The main switch of a battery robot needs a small board of its own. It hangs 5 mm under the upper deck at the left edge, component side down, so that a finger finds the lever from the side.

Take the deck's side edge as datum, inward positive, mm. Two M3 screws, 20 apart along the edge, stand 5 inward, with 5.5 heads. The toggle's front plate stands 1.7 outside the edge, midway between the screws; the toggle is 12.7 wide and 9.4 deep, but 13.3 wide over its first 3, where the plate is folded round the case. From the plate: two support pins for 1.2 holes at 0 deep, ±2.54; three terminals for 1.5 holes at 12.7 deep, 4.7 apart.

A pluggable four-pole header, 16 wide and 9.2 deep, opens toward the robot's rear. Its pins, for 1.2 holes, are 3.81 apart, 8 behind its mouth.

It carries up to 1.5 A at 9 V, and a finger pushes the lever with about 3 N. Build rate: 2,000 a year.

The lever is pushed by hand, so the screws stand either side of the toggle, close to the force. At 20 mm apart their heads clear the toggle's case by 0.9 mm.

The board is 1.6 mm FR4, 26 x 35 mm. Its outer edge lies 3.5 mm outside the deck, which puts board under the toggle's front plate with 1.8 mm to spare.

The four-pole header sits behind the toggle, turned a quarter so that its plug enters from the rear. Its mouth overhangs the board's edge by 0.6 mm, so the plug does not meet the board. Its body starts 16.5 mm from the outer edge, clear of the toggle's terminal holes, which end at 15.25 mm. Behind it 2.5 mm of board remains.

The corners have a 2 mm radius. Two 2.4 mm holes lie near the outer edge as spares.

The part in OpenSCAD (millimetres):

```openscad
// Switch board, drawn component side up; in the robot that side looks down.
//
// The origin is the middle of the board's outer edge, 3.5 outside the deck's edge; x runs to the robot's front, y inward.
// Only the "switch" pin holes are drilled here; the other tables belong to the robot's other boards.

$fn = 96;
eps = 0.01;

SIDES = [-1, 1];
M3_HOLE = 3.2;
M2_HOLE = 2.4;
BOARD_T = 1.6;
SIDE_ROW_X = 47.5;
PITCH = 2.54;
POWER_PITCH = 3.81;

// Pins and holes: [x, y, diameter]
POWER_PINS = [for (k = [0:3]) [(k - 1.5) * POWER_PITCH, 8, 1.2]];
TOGGLE_PINS = [
    for (k = [-1:1]) [k * 4.7, 12.7, 1.5],
    for (i = SIDES) [i * PITCH, 0, 1.2]
];

SWITCH_W = 26;
SWITCH_L = 35;
SWITCH_CORNER = 2;
SWITCH_X = -56;
SWITCH_SPAN = 20;
SWITCH_HOLES = [for (i = SIDES) [i * SWITCH_SPAN / 2, -SIDE_ROW_X - SWITCH_X, M3_HOLE]];
SWITCH_SPARES = [for (i = SIDES) [i * 9, 2.9, M2_HOLE]];

// Seats: [x, y, turn]
TOGGLE_SEAT = [0, 1.8, 0];
POWER_SEAT = [-13.6, 24.5, -90];

// A part's place on its board.
module seat(place) {
    translate([place[0], place[1], 0])
        rotate([0, 0, place[2]])
            children();
}

// Round holes (x, y, diameter) through the board.
module drill(holes) {
    for (h = holes)
        translate([h[0], h[1], -eps])
            cylinder(d = h[2], h = BOARD_T + 2 * eps);
}

module blank() {
    linear_extrude(BOARD_T)
        offset(r = SWITCH_CORNER)
            offset(delta = -SWITCH_CORNER)
                translate([-SWITCH_W / 2, 0])
                    square([SWITCH_W, SWITCH_L]);
}

difference() {
    blank();
    drill(SWITCH_HOLES);
    drill(SWITCH_SPARES);
    seat(TOGGLE_SEAT) drill(TOGGLE_PINS);
    seat(POWER_SEAT) drill(POWER_PINS);
}
```
